- Closes one end of a robot's stand and keeps its two uprights from racking.
- The uprights are 20 mm steel plates, 110 mm high, with inner faces 210 mm apart. Their top and bottom edges are machined after the stand is joined, and carry the robot above and rest on the table below.
- Only the uprights may touch table and top plate.
- When the robot's arm hits its stop, 1.1 kN m acts about the vertical. The two ends, 239 mm apart, take half of it: 2.3 kN along each.
- Dry indoor use; the outside is seen.
- Yearly need: 6,000.

This plate works in shear. 2,300 N over 210 x 6 mm is 1.8 MPa, so strength does not decide the thickness. I take 6 mm because it accepts a continuous fillet weld against the 20 mm uprights and stays flat enough for a visible face.

It fills the 210 mm between the uprights. Its height is 109 mm, so it stands back 0.5 mm at top and bottom. Flush edges would be touched by the cutter when the uprights are milled, and could bear on an uneven table.

A plain rectangle of S235 is cheapest from the laser. It is deburred in the vibratory finisher before welding, while all its edges can still be reached, and painted with the finished stand.

The part in build123d (millimetres):

```python
"""Riser end."""

import math
from build123d import *

def both(size, about=0):
    return (about - size, about + size)


RISER_WIDTH = 250
RISER_HEIGHT = 125
RISER_TOP, RISER_SIDE = 15, 20
RISER_END, RISER_SETBACK = 6, 0.5  # the welded ends stand back, so that only the sides bear
RISER_WALL = RISER_HEIGHT - RISER_TOP


def box_sketch(x0, x1, y0, y1, radius=0):
    with BuildSketch() as sketch:
        with Locations(((x0 + x1) / 2, (y0 + y1) / 2)):
            Rectangle(abs(x1 - x0), abs(y1 - y0))
        if radius:
            fillet(sketch.vertices(), radius)
    return sketch.sketch


def pad(sketch, start, end, draft=0, plane=Plane.XY, mode=Mode.ADD):
    """Extrudes a sketch from one level of the plane to another; with draft it narrows on the way."""
    faces = [plane.offset(start) * face for face in sketch.faces()]
    way = plane.z_dir * math.copysign(1, end - start)
    faces = [face if face.normal_at().dot(way) > 0 else -face for face in faces]
    return extrude(faces, abs(end - start), dir=way, taper=draft, mode=mode)


with BuildPart() as end:
    pad(box_sketch(*both(RISER_WIDTH / 2 - RISER_SIDE), RISER_SETBACK, RISER_WALL - RISER_SETBACK), 0, RISER_END)

result = end.part
```
